This part holds a 6.5 kg battery pack, 210 x 164 x 106 mm, in the belly of a delivery robot, and lets it down through the floor for service. The chassis is 3 mm sheet with its underside 36 mm above the ground; from the middle of its 220 x 174 mm opening, four captive M6 nuts lie 123 mm to each side and 65 mm fore and aft. The pack rests on two rubber strips, 200 x 20 x 3 mm, which run across the robot 130 mm apart, and foam presses on it from above. Allow 200 N downward for jolts, and keep 25 mm clear of the ground. We need 120 a year, and the floors are mopped.

A shallow tray that screws up against the chassis does the job. It is laser-cut from 3 mm S235, bent, tumbled and powder coated against mop water.

The 270 x 194 mm floor reaches 25 mm under the chassis at each side, enough for the four screws. These stand in line with the rubber strips, so the load runs straight to them: 7,300 N mm over 239 mm³ gives 31 MPa at the middle.

Four walls, 30 mm high and 76 mm wide, locate the pack with 0.5 mm of play. They pass the opening's edges with 1.5 mm to spare and guide the pack up through it. Reliefs 4 mm wide part each wall from the flat corners, so that the bend doesn't pull them up. The floor's underside is 33 mm above the ground, and the screw heads stay about 30 mm clear.

CAD program (build123d, mm):

```python
"""Battery cradle. Drops out below with the pack in it. Its origin is the middle of its floor's upper face."""

from build123d import *

CLEAR = {3: 3.4, 4: 4.5, 5: 5.5, 6: 6.6, 8: 9}  # ISO 273 clearance holes
CHASSIS_T = 3
CHASSIS_R = 3
BATTERY = (210, 164, 106)
PAD_PITCH = 130
CRADLE, CRADLE_WALL, CRADLE_RELIEF, CRADLE_SCREW_X, CRADLE_PLAY = (270, 194), (76, 30), (4, 8), 123, 0.5
FAR = 1200  # longer than anything that is cut


def outline(corners):
    """A face through corners (x, y) or (x, y, radius), rounded where a radius is given."""
    face = Face(Wire.make_polygon([c[:2] for c in corners]))
    for x, y, radius in (c for c in corners if len(c) > 2 and c[2]):
        face = face.fillet_2d(radius, [face.vertices().sort_by_distance((x, y, 0))[0]])
    return face if face.normal_at().Z > 0 else -face


def through_y(face, y0=-FAR, y1=0):
    """A face drawn in x and z, as a prism from y0 to y1."""
    return Solid.extrude(Plane.XZ.offset(-y0) * face, (0, y1 - y0, 0))


def folded(line, thickness, radius):
    """The section of a bent sheet that lies to the left of a line of corners."""
    points = [Vector(*p) for p in line]
    lefts = [Vector(a.Y - b.Y, b.X - a.X).normalized() for a, b in zip(points, points[1:])]
    near, far = [], []
    for p, before, after in zip(points, [lefts[0], *lefts], [*lefts, lefts[-1]]):
        turn, q = before.cross(after).Z, p + (before + after) * (thickness / (1 + before.dot(after)))
        inner, outer = (radius, radius + thickness) if abs(turn) > 0.01 else (0, 0)
        near.append((p.X, p.Y, outer if turn > 0 else inner))
        far.append((q.X, q.Y, inner if turn > 0 else outer))
    return outline(near + far[::-1])


CRADLE_REACH = [size / 2 + CRADLE_PLAY for size in BATTERY[:2]]  # from the middle to the walls, across and along


def cradle_floor():
    """Its four corners lie under the chassis; reliefs part them from the walls."""
    (wall, _), (wide, deep) = CRADLE_WALL, CRADLE_RELIEF
    with BuildSketch() as floor:
        RectangleRounded(*CRADLE, 6)
        for turn, reach in zip((0, 90, 180, 270), 2 * CRADLE_REACH):
            with Locations(Rot(0, 0, turn) * Pos(reach - CHASSIS_R, 0)):
                Rectangle(FAR, wall + 2 * wide, align=(Align.MIN, Align.CENTER), mode=Mode.SUBTRACT)
                with GridLocations(0, wall + wide, 1, 2):
                    SlotOverall(deep, wide, mode=Mode.SUBTRACT)
        with GridLocations(2 * CRADLE_SCREW_X, PAD_PITCH, 2, 2):
            Circle(CLEAR[6] / 2, mode=Mode.SUBTRACT)
    return floor.sketch


wall, high = CRADLE_WALL
with BuildPart() as cradle:
    extrude(cradle_floor(), -CHASSIS_T)
    for turn, reach in zip((0, 90), CRADLE_REACH):
        walls = folded([(reach, high), (reach, 0), (-reach, 0), (-reach, high)], CHASSIS_T, CHASSIS_R)
        add(through_y(walls, -wall / 2, wall / 2).rotate(Axis.Z, turn))

result = cradle.part
```
